On each ear of a toy dog, a round recess leaves the hinge and its screw open to view and to small fingers, and something has to close it for good. The hinge axis is the datum. The recess is centred 4.6 mm outside it and leans 19°, so that it faces upward; it is 16.6 mm across near its mouth, narrows inward at 21° and is 2.6 mm deep in the middle. The ear is rounded, so the recess is about 2 mm deep at its top and bottom edges and only about 1.05 mm at its rear edge. In its floor the ear has two holes, 2.1 mm wide at their inner ends and 2.2 mm at the floor, 5.6 mm below the axis and 2.6 mm to either side, running straight inward and not along the leaning recess. The hinge's 3 mm bar lies on the axis, the screw's pan head, 2.8 mm wide at its top, stands 0.9 mm outside it, and both must stay free as the ear swings by 12°. The ear is blue ABS. 200,000 a year are needed, and the maker has no welding equipment.

Closing it for good without welding points to solvent cement, so the cap is ABS like the ear and moulded in the same blue. Cement alone would let it drift while it sets; two 2 mm pegs locate it and add bonding area.

The pegs follow the ear's holes and so stand at 19° to the cap's own axis. The cap is drawn from its mould along the pegs, and its conical edge narrows at 21°, which leaves 2° of draft on the steepest side.

The cap is 16.2 mm across its rounded edge, which would reach 16.5 mm if it were sharp; below the round it leaves a gap of 0.05 mm. Its edge is 1.5 mm deep under a dome that rises another 1.7 mm. Above, below and in front, the edge lies 0.2 to 0.5 mm under the ear's surface, but at the rear it stands about 0.45 mm proud, where a fingernail would catch a sharp edge. So the edge is rounded to a radius of 0.5 mm: the round takes up all of that 0.45 mm, where a radius of 0.4 mm would leave an upright step of almost 0.1 mm. The mould parts along the round. The flat underside lies about 1.75 mm from the hinge axis, 0.25 mm clear of the bar and, with the ear lifted by 12°, about 0.2 mm clear of the screw's head. So the ear swings freely, and the cap keeps the bar from leaving its cradle.

The part in CadQuery (millimetres):

```python
"""Ear cap. The origin is the recess's centre, 4.6 mm outside the hinge axis; Z runs outward along the cap's own leaning axis, and Y along the hinge."""

import math
import cadquery as cq

DRAFT = 0.6
EAR_CAP_D = 16.5
EAR_CAP_AT = 4.6
EAR_CAP_TILT = 19
EAR_CAP_DEEP = 2.6
EAR_CAP_T = 1.5
EAR_CAP_EDGE_R = 0.5  # takes up the 0.45 that the edge stands above the ear at the rear
EAR_PEGS, EAR_PEG_D, EAR_PEG_END = ((5.6, 2.6), (5.6, -2.6)), 2, -0.8


def peg(at, d, tip, root, draft=DRAFT):
    """A round boss or core pin along Z: d across at its tip, and wider toward its root."""
    grow = (root - tip) * math.tan(math.radians(draft))
    return cq.Workplane(obj=cq.Solid.makeCone(d / 2, d / 2 + grow, root - tip, pnt=(*at, tip)))


r, rim_z = EAR_CAP_D / 2, EAR_CAP_T - EAR_CAP_DEEP
top = 0.6
flare = math.tan(math.radians(EAR_CAP_TILT + 2))
dome_r = (r**2 + (top - rim_z) ** 2) / (2 * (top - rim_z))
half = math.asin(r / dome_r) / 2

# a flat underside and a conical edge, which draws along the pegs although they lean, below a dome
cap = (
    cq.Workplane("XZ")
    .moveTo(0, -EAR_CAP_DEEP)
    .lineTo(r - EAR_CAP_T * flare, -EAR_CAP_DEEP)
    .lineTo(r, rim_z)
    .threePointArc((dome_r * math.sin(half), top - dome_r * (1 - math.cos(half))), (0, top))
    .close()
    .revolve(360, (0, 0, 0), (0, 1, 0))
    .edges(cq.selectors.NearestToPointSelector((0, 0, rim_z)))
    .fillet(EAR_CAP_EDGE_R)
)

# the pegs are given from the hinge axis, with X down, Y along the hinge and Z outward
for at in EAR_PEGS:
    cap = cap.union(
        peg(at, EAR_PEG_D, EAR_PEG_END, 4.6)
        .translate((0, 0, -EAR_CAP_AT))
        .rotate((0, 0, 0), (0, 1, 0), EAR_CAP_TILT)
    )

result = cap
```
